Needed: the smooth outer skin on the touching side of a soft robotic finger, 20 a year. Datum: the finger's underside at its holder's face.

- The finger is 12.5 mm wide. Its base starts 13 mm inside the holder and ends 53.7 mm outside, 4 mm past the last sensing coil.
- Working pose: straight in the holder, 62 mm radius through 20°, 105 mm through 13°, then straight. Full bend is 90° over the 50 mm between the holder and the last coil, about a mesh 2 mm above the underside. From that coil on, the end is glued into a firm silicone tip and stays straight.
- Four wires of 0.4 mm, the outer two centred 1.5 mm either side of the middle, come out through the underside between 6 and 3 mm before the last coil.
- A soft cover is bonded over that place. It is at least 4.6 mm wide up to 6.5 mm behind the last coil and continues past the finger's end.
- Cast silicone bonds the skin from above, while the finger is held straight. It touches human skin.

At full bend the skin is shortened: it lies 1.8 mm from the mesh, so 1.8 × 1.57 = 2.8 mm over 50 mm, or 6%. Silicone takes that without creasing, bonds to the cast layer and is kind to skin. A flat strip is simply laser-cut from sheet. It is cut 67.9 mm long, not the 66.7 mm of the drawn underside: it goes on while the finger is straight, and the working bend of 33° then takes 2 × 0.576 = 1.2 mm off the underside.

It is 0.5 mm thick and as wide as the finger, 12.5 mm, so the cast layer meets no open edge on the underside.

The wires need a way out. Their outer edges are 3.4 mm apart, so a notch of 3.8 mm clears them by 0.2 mm on each side. It starts 6 mm behind the last coil and runs out at the tip end, so the strip can be laid over wires that are already in place. The cover overlaps the notch by 0.4 mm at each side and at least 0.5 mm at its closed end, which leaves enough to glue it shut.

The part in FreeCAD (millimetres):

```python
"""Base strip. The smooth underside: flat sheet, drawn bent as in the working pose, and notched under the tip and the cover's tail, where the strands come out."""

import math
import FreeCAD as App
import Part
from FreeCAD import Vector

ARCS = ((62, 20), (105, 13))  # radius and angle of the underside; straight in the mount and in the tip
FINGER_H = 13
ROOT_L = 12  # depth in the mount
END_L = 4  # the closed end, past the last coil
CHAMBERS, PITCH, FIRST_RIB = 7, 7.5, 7.3  # along the middle of the web, so that the ribs are evenly spaced on the straight finger
BASE_T = 0.5
BODY_Z = 3.2
FINGER_W = FINGER_H - BASE_T  # as wide as it is high above the strip, so that each coil is a true circle
SURPLUS = 1  # in the working pose the base reaches this much further into the holder than the finger's chambered upper part; laid straight, the two end about level
LAYER_START = -ROOT_L - SURPLUS
SLOT_Z = 5.7
WEB_Z = (BODY_Z + SLOT_Z) / 2
NOTCH_W, NOTCH_BACK = 3.8, 6  # in the base strip, where the strands come out
KNEES = [sum(r * math.radians(a) for r, a in ARCS[:k]) for k in range(len(ARCS) + 1)]


def under_web(run):
    """The place on the underside that lies so far along the middle of the web."""
    s = 0
    for radius, angle in ARCS:
        turn = min(math.radians(angle), run / (radius + WEB_Z))
        s, run = s + radius * turn, run - (radius + WEB_Z) * turn
    return s + run


RIB_RUNS = [FIRST_RIB + k * PITCH for k in range(CHAMBERS)]
RIBS = [under_web(run) for run in RIB_RUNS]
FINGER_END = RIBS[-1] + END_L


def spot(s, y=0, height=0):
    """The point at this height over the finger's underside at s: x points back to the root, z to the ribbed side."""
    x, z, slope, rest = -min(s, 0), 0, 0, max(s, 0)
    for radius, angle in ARCS:
        turn = min(math.radians(angle), rest / radius)
        x -= radius * (math.sin(slope + turn) - math.sin(slope))
        z += radius * (math.cos(slope + turn) - math.cos(slope))
        slope, rest = slope + turn, rest - radius * turn
    x -= rest * math.cos(slope) + height * math.sin(slope)
    z += height * math.cos(slope) - rest * math.sin(slope)
    return Vector(x, y, z)


def along(width, low, top, start, end):
    """A bar that follows the finger."""
    marks = [start, *(k for k in KNEES if start < k < end), end]
    y = -width / 2

    def line(height):
        edges = []
        for a, b in zip(marks, marks[1:]):
            middle = (a + b) / 2
            if KNEES[0] < middle < KNEES[-1]:
                curve = Part.Arc(spot(a, y, height), spot(middle, y, height), spot(b, y, height))
            else:
                curve = Part.LineSegment(spot(a, y, height), spot(b, y, height))
            edges.append(curve.toShape())
        return edges

    tip = Part.LineSegment(spot(end, y, low), spot(end, y, top)).toShape()
    root = Part.LineSegment(spot(start, y, top), spot(start, y, low)).toShape()
    outline = Part.Wire([*line(low), tip, *reversed(line(top)), root])
    return Part.Face(outline).extrude(Vector(0, width, 0))


base = along(FINGER_W, 0, BASE_T, LAYER_START, FINGER_END)
base = base.cut(along(NOTCH_W, -1, BODY_Z, RIBS[-1] - NOTCH_BACK, FINGER_END + 1))

result = base.removeSplitter()
Part.show(result)
```
